Keeps 400 mm wide totes in line on a roller deck, and covers the drive belts at the roller ends.

Datum: roller axes' height, deck middle; x toward this side, y toward the entry, z up, in mm.

- Lane edge at x = 218. Totes may enter 10 off line.
- Roller tops at z = 25. A steel belt guard below has its top at z = 28; its upright leg has its face at x = 238, up to z = 66.
- Holes of 4.8 mm through that steel at y = ±110 and ±340, z = 52.5.
- Light beams cross at y = ±255.5, z = 35; their 8 mm emitters reach in to x = 223.
- A rear bar ends at y = -379; the deck's entry edge is y = 405.
- Totes rub along it, with up to 100 N sideways.
- Indoors. 1,000 a year.

Totes slide along this part all day, so I want low friction and no paint to wear off: solid HDPE. It is a straight strip with a few cuts, so sawing, notching and drilling do it without a mould.

The section is 20 mm thick, filling x = 218 to 238, and 47 mm high. Its underside at z = 29 clears the belt guard by 1 mm; its top stands 51 mm above the rollers. It runs 783 mm, from just ahead of the rear bar to the entry edge.

At the entry the face is cut back over 35 mm, at 30 degrees to travel, so a tote off line is led in and doesn't catch a corner.

Two notches in the lower edge, 30 long and 13 high with 5 mm corner radii, clear the emitters and their beams. Four pilot holes in the back, 3.2 mm and 14 deep, take tapping screws from outside, so no screw head faces the totes.

CAD program (FreeCAD, mm):

```python
"""Right guide."""

import math
import FreeCAD as App
import Part
from FreeCAD import Vector

ROLLER_PITCH = 73
RAIL_X = 240
RAIL_HALF = 405
RAIL_HIGH = 76
GUIDE_X, GUIDE_H, GUIDE_REAR, GUIDE_FLARE, GUIDE_SCREWS_Y, GUIDE_PILOT = 218, 47, -378, 60, (-340, -110, 110, 340), (3.2, 14)
GUIDE_Z, GUIDE_LOW = RAIL_HIGH - GUIDE_H / 2, RAIL_HIGH - GUIDE_H
BARRIER_Y = 3.5 * ROLLER_PITCH
BARRIER_NOTCH = (30, 13, 5)
COMB_T = 2


def holes(points, way, d, depth):
    """Holes that enter a face which looks that way."""
    return [Part.makeCylinder(d / 2, depth, p, -way) for p in points]


def rounded(y, z, w, h, r):
    """A bar along x with rounded corners, centred on y and z."""
    bar = Part.makeBox(RAIL_X, w, h, Vector(0, y - w / 2, z - h / 2))
    return bar.makeFillet(r, [e for e in bar.Edges if abs(e.BoundBox.XLength - RAIL_X) < 0.01])


back = RAIL_X - COMB_T  # the belt guard lies behind the right one
length, height, corner = BARRIER_NOTCH
flare = (back - GUIDE_X) * math.tan(math.radians(GUIDE_FLARE))

outline = [Vector(x, y, GUIDE_LOW) for x, y in ((back, GUIDE_REAR), (back, RAIL_HALF), (GUIDE_X, RAIL_HALF - flare), (GUIDE_X, GUIDE_REAR))]
strip = Part.Face(Part.makePolygon(outline + outline[:1])).extrude(Vector(0, 0, GUIDE_H))

cuts = [rounded(s * BARRIER_Y, GUIDE_LOW, length, 2 * height, corner) for s in (1, -1)]
cuts += holes([Vector(back, y, GUIDE_Z) for y in GUIDE_SCREWS_Y], Vector(1, 0, 0), *GUIDE_PILOT)

result = strip.cut(cuts)
Part.show(result)
```
